I need the main member of a drill rig's outer boom, 60 a year. Measure x along the boom from the elbow pivot, z up from its axis.

At x 0 lies a boss of 90 mm diameter, held by 8 mm cheeks on the member's sides; the whole root works between plates 130 mm apart. At x 2085 is the head's pivot, between cheeks welded to the member's sides, which must stand 100 mm apart. The head turns down between these cheeks by 100 degrees, and its belly then comes back to x 1933 at the height of the member's underside. A 6 mm cap, 94 mm square, closes each end of the member. Two cylinders are pinned below, at x 1210 and 1360, z -105. An inclinometer sits on the left side, with M6 screws at x 1500 and 1620, z 0.

Worst loads: 13.2 kN across the tip, held by the cylinder at x 1210, which bends the member with 11.6 kN m there, and 6 kN m of twist from the head. It works outdoors.

Bending and twist together call for a closed section, and a bought square tube gives one with no long welds. It is sawn from S355 box, 100 x 100 x 8. The 100 mm width sets the gap between the tip cheeks directly, and with the root cheeks it makes 116 mm between the 130 mm plates.

With its rounded corners the section's modulus is about 76,000 mm³, so 11.6 kN m gives 153 MPa. The twist adds 6 kN m / (2 x 92² x 8) = 44 MPa of shear. Together that is about 170 MPa, half the yield, which leaves room for the welds of the cylinder lugs.

The tube runs from x 75 to 1925. That clears the elbow boss by 30 mm, but the belly of the head, when it is turned right down, by only 8 mm, and the cap on that end clears it by 3 mm. So the tube's tip end must not stand beyond x 1926 when the cheeks are welded on. The cheeks bridge both gaps. The 8 mm wall takes the two M6 threads directly.

The model, in build123d:

```python
"""Upper boom tube."""

from build123d import *

UPPER_W = 100
UPPER_WALL = 8
UPPER_TUBE = (75, 1925)
SENSOR_SCREWS = 120
UPPER_SENSOR_X = 1560
ACROSS = Plane.YZ
CUT = Mode.SUBTRACT
Y = Vector(0, 1, 0)


def box_section(w, h, wall):
    RectangleRounded(w, h, 2 * wall)
    RectangleRounded(w - 2 * wall, h - 2 * wall, wall, mode=CUT)


def stub(d, way, length, *places, mode=Mode.ADD):
    """Round features that start at the places and run along way."""
    add([Solid.make_cylinder(d / 2, length, Plane(Vector(place), z_dir=way)) for place in places], mode=mode)


def drilled(d, way, depth, *places):
    stub(d, way, depth, *places, mode=CUT)


def span(size, middle=0):
    return middle - size / 2, middle + size / 2


with BuildPart() as tube:
    with BuildSketch(ACROSS.offset(UPPER_TUBE[0])):
        box_section(UPPER_W, UPPER_W, UPPER_WALL)
    extrude(amount=UPPER_TUBE[1] - UPPER_TUBE[0])
    drilled(6, -Y, UPPER_WALL, *[(x, UPPER_W / 2, 0) for x in span(SENSOR_SCREWS, UPPER_SENSOR_X)])

result = tube.part
```
